- Guides the emergency stop button on a mower's console and keeps it from coming out.
- Datum: the console's surface at the button's centre, z up.
- Button: 60 × 36 mm with 6 mm corners, 15 mm high. A flange 2 mm thick stands out 2.8 mm all round its foot. The foot moves from z 0, pressed, to z 6, released.
- Two springs push the button up with a few newtons; a hand's blow goes through it into the console.
- Console: two pilot holes for 2.9 mm screws at x ±41.
- Shell opening round it: x ±57, moving up to 3 mm sideways.
- Open to sun, rain and hose. One per mower, 30,000 a year.

The released flange tops out at z 8, so that is where the bezel's ledge lies. It overlaps the flange by about 1.6 mm all round, ample for a few newtons of spring. Below the ledge the wall clears the flange by 0.4 to 0.5 mm, and above it a collar guides the button up to z 13. The button then stands 8 mm proud when released and 2 mm when pressed, so a flat hand can work it.

A chamfer under the collar leads the button in and clears the root of its flange.

Rain will run in round the button. Slots 1.5 mm high through both long sides let it out along the console.

Two lugs take the screws and end at x ±45.5, well inside the moving shell. ASA suits the sun, and the piece draws straight up off its core.

The part in CadQuery (millimetres):

```python
"""Stop bezel. Guides the stop button and keeps it in; z = 0 is the console."""

import math
import cadquery as cq

SIDES = (1, -1)
DRAFT = 1.0
SMALL_CLEAR = 3.3
STOP_W = 60
STOP_L = 36
STOP_TRAVEL = 6
BEZEL_SCREW_X = 41


def tan(degrees):
    return math.tan(math.radians(degrees))


def outline(w, l, r, inset=0):
    """A sketch with straight sides and round corners, drawn inset inside the size given."""
    return cq.Sketch().rect(w - 2 * inset, l - 2 * inset).vertices().fillet(r - inset)


def drafted(size, z0, z1, draft=DRAFT, inset=0):
    """A solid whose wall narrows by its draft from z0 to z1."""
    h = z1 - z0
    base = outline(*size, inset)
    top = outline(*size, inset + h * tan(draft)).moved(cq.Location(cq.Vector(0, 0, h)))
    return cq.Workplane("XY", origin=(0, 0, z0)).placeSketch(base, top).loft(ruled=True)


face, ledge = (STOP_W, STOP_L, 6), STOP_TRAVEL + 2
bezel = (
    drafted(face, 0, ledge + 2.4, DRAFT, -5.8)
    .union(drafted(face, ledge, ledge + 5, DRAFT, -2.8))
    .union(drafted((2 * BEZEL_SCREW_X + 9, 9, 4.4), 0, 2.5))
    .cut(drafted(face, 0, ledge, DRAFT, -3.3))
    .cut(drafted(face, ledge, ledge + 5, -DRAFT, -0.5))
    .cut(drafted(face, ledge, ledge + 1, 45, -1.2))  # leads the button in, and clears the root of its flange
)

screws = (
    cq.Workplane("XY", origin=(0, 0, -1))
    .pushPoints([(s * BEZEL_SCREW_X, 0) for s in SIDES])
    .circle(SMALL_CLEAR / 2)
    .extrude(5)
)
bezel_drains = (
    cq.Workplane("XY")
    .pushPoints([(s * 14, 0) for s in SIDES])
    .rect(6, STOP_L + 14)
    .extrude(1.5, taper=5)
)

result = bezel.cut(screws).cut(bezel_drains)
```
